Filler wire, 1.0 mm thick, must arrive straight at the focus of a welding laser. This part holds the wire's exchangeable tip and the end of its plastic liner. Distances are measured from the focus, back along the wire.

- Tip: its point at 10 mm, its shoulder at 30, then an M6 thread 5 long.
- Liner: 4 mm outside. It must run through to the back of the tip without a gap, and is gripped by a union with an M6 thread 5 long that lets it pass.
- A clamp with a 10 mm reamed eye, 12 thick, has its middle at 66. A set screw bears on this part, which must slide there to set the wire.
- Heat and spatter from the weld; only light forces from the wire.
- 300 a year, one on each robot.

The tip's shoulder is at 30 mm and the clamp ends at 72, so a straight rod from 30 to 80 joins them. That is 50 mm long, with 8 mm behind the clamp and 30 in front for sliding.

I turn it from brass C360. It cuts fast, spatter doesn't stick to it readily, and it leads heat away from the plastic liner.

The outside is 9.96 mm, to slide in the 10 mm eye. One 5 mm hole runs right through. It is the core size for M6, so the same drill serves both threads, and the 4 mm liner passes with 1 mm to spare up to the back of the tip. Each end is tapped 7 mm deep for threads 5 mm long, so tip and union seat on their shoulders. About 2 mm of wall is left round the threads. The tip's end has a 1 mm chamfer.

The part in CadQuery (millimetres):

```python
"""Wire guide. The liner runs through it, from the union that grips it to the back of the tip.
z = 0 is the end that takes the tip, 30 from the focus; z runs back along the wire."""

import cadquery as cq

PLAY = 0.04
PITCH = {3: 0.5, 4: 0.7, 5: 0.8, 6: 1.0, 8: 1.25, 10: 1.5, 12: 1.75, 16: 2.0}
GUIDE_D = 10
GUIDE_LENGTH = 50
GUIDE_THREAD = 5
GUIDE_BORE = 6 - PITCH[6]

blank = (
    cq.Workplane("XY")
    .circle(GUIDE_D / 2 - PLAY / 2)
    .extrude(GUIDE_LENGTH)
    .faces("<Z").edges().chamfer(1)
    .faces(">Z").edges().chamfer(0.5)
)

# Tapped holes: liner union at the top, tip at the bottom
result = (
    blank
    .faces(">Z").workplane().cboreHole(GUIDE_BORE, 6, GUIDE_THREAD + 2)
    .faces("<Z").workplane().hole(6, GUIDE_THREAD + 2)
)
```
